The power and signal cables and the air hose of an industrial robot enter its base through this panel, at 300 robots a year. It covers a 256 × 150 mm window in a casting and stands 5 mm off it on spacers, over a foam seal. Measured from the window's centre, the casting has M6 threads at (±143, ±89) and (0, ±89). Two size 24B bulkhead connectors sit at x = ±35; each needs a 36 × 112 mm opening and M4 screws at (±16, ±65) from its centre. An M20 air union goes at (−100, −30). A 56 × 110 mm battery board must come out at x = 96 without disturbing the cables, on a lid 74 × 144 mm held by M4 screws at (±24, ±64) from its centre. People pull on heavy plugs here, indoors.

It is a flat plate full of openings, so I cut it by laser from S235 sheet, tap it and paint it. No bend is needed.

The thickness comes from the threads. The connectors and the battery lid are screwed from outside, and nobody can hold a nut behind a closed panel. In 4.76 mm an M4 thread has almost seven turns, enough for these screws, and the sheet stays stiff when a plug is pulled.

The outline, 310 × 204 mm, laps the window by 27 mm on every side, which gives the seal its width and the M6 holes their edge. The board's opening is 60 × 114 mm, 2 mm clear all round. That leaves 13 mm of steel between it and the nearer connector's opening, and it still lies inside the window. The air union's hole is Ø20.5. Corners are rounded so that they neither cut hands nor shed paint.

CAD program (build123d, mm):

```python
"""Connector panel."""

import math
from typing import NamedTuple
from build123d import *

PANEL_W, PANEL_H, PANEL_T = 310, 204, 4.76
BOARD_W = 56
BOARD_H = 110
PITCH = {3: 0.5, 4: 0.7, 5: 0.8, 6: 1, 8: 1.25, 10: 1.5, 12: 1.75, 16: 2, 20: 2.5}
CLEAR = {3: 3.4, 4: 4.5, 5: 5.5, 6: 6.6, 8: 9, 10: 11, 12: 13.5, 16: 17.5, 20: 22}
X, Y, Z = Vector(1, 0, 0), Vector(0, 1, 0), Vector(0, 0, 1)
CUT = Mode.SUBTRACT


def tan(degrees):
    return math.tan(math.radians(degrees))


def facing(way, x=0, y=0, z=0):
    """The plane through a point that looks along an axis. Its own x is the piece's x, or y if it looks along x."""
    return Plane((x, y, z), Y if abs(way.X) > 0.9 else X, way)


def corners(x, y):
    return [(x, y), (-x, y), (-x, -y), (x, -y)]


def turned(profile, at=None):
    """A profile of (radius, z) or (radius, z, fillet), revolved about z."""
    with BuildPart() as part:
        with BuildSketch(Plane.XZ) as sketch:
            Polygon(*[p[:2] for p in profile], align=None)
            for r, z, radius in (p for p in profile if len(p) > 2):
                fillet(sketch.vertices().sort_by_distance((r, z, 0))[0], radius)
        revolve(axis=Axis.Z)
    return at * part.part if at else part.part


class Holes(NamedTuple):
    """Drilled holes that go in from a plane."""
    at: Plane
    points: list
    d: float
    depth: float
    thread: float = 0
    thread_depth: float = 0
    sink: tuple = ()  # counterbore: diameter and depth
    reamed: bool = False
    pitch: float = 0  # if it is not the coarse one

    def cutters(self):
        r = self.d / 2
        mouth = (self.thread, self.thread_depth) if self.thread else self.sink
        top = [(r, -mouth[1]), (mouth[0] / 2, -mouth[1]), (mouth[0] / 2, 1)] if mouth else [(r, 1)]
        hole = turned([(0, -self.depth - r / tan(59)), (r, -self.depth), *top, (0, 1)])
        return [self.at.location * Pos(p) * hole for p in self.points]

    def seats(self, frame, lift=0):
        """Where the screws' heads bear: in the counterbores, or so far above the plane."""
        return [frame * self.at.location * Pos(x, y, lift - (self.sink[1] if self.sink else 0)) for x, y in self.points]

    def threads(self):
        ends = lambda p, z: tuple(self.at.from_local_coords((*p, z)))
        return [{"male": False, "d": self.thread, "pitch": self.pitch or PITCH[self.thread], "from": ends(p, 0), "to": ends(p, -self.thread_depth)} for p in self.points]


def tapped(at, points, m, depth):
    return Holes(at, points, round(m - PITCH[m], 1), depth + 3 * PITCH[m], m, depth)


def machine(*features):
    """Cuts the features from the part that is being built."""
    add([cutter for feature in features for cutter in feature.cutters()], mode=CUT)


PANEL_POINTS = corners(PANEL_W / 2 - 12, PANEL_H / 2 - 13) + [(0, PANEL_H / 2 - 13), (0, 13 - PANEL_H / 2)]
SOCKET_X, SOCKET_CUTOUT, SOCKET_POINTS = (-35, 35), (36, 112), corners(16, 65)  # size 24B bulkhead housings
AIR_INLET_AT, BOARD_X = (-100, -30), 96
BATTERY_LID_THREADS = tapped(facing(Z, BOARD_X, 0, PANEL_T), corners(24, 64), 4, PANEL_T + 2)
PANEL_HOLES = [tapped(facing(Z, z=PANEL_T), [(x + u, v) for x in SOCKET_X for u, v in SOCKET_POINTS], 4, PANEL_T + 2), BATTERY_LID_THREADS]

with BuildPart() as panel:
    with BuildSketch():
        RectangleRounded(PANEL_W, PANEL_H, 8)
        with Locations(PANEL_POINTS):
            Circle(CLEAR[6] / 2, mode=CUT)
        with Locations([(x, 0) for x in SOCKET_X]):
            RectangleRounded(*SOCKET_CUTOUT, 3, mode=CUT)
        with Locations(AIR_INLET_AT):
            Circle(10.25, mode=CUT)
        with Locations((BOARD_X, 0)):
            RectangleRounded(BOARD_W + 4, BOARD_H + 4, 3, mode=CUT)
    extrude(amount=PANEL_T)
    machine(*PANEL_HOLES)

result = panel.part
```
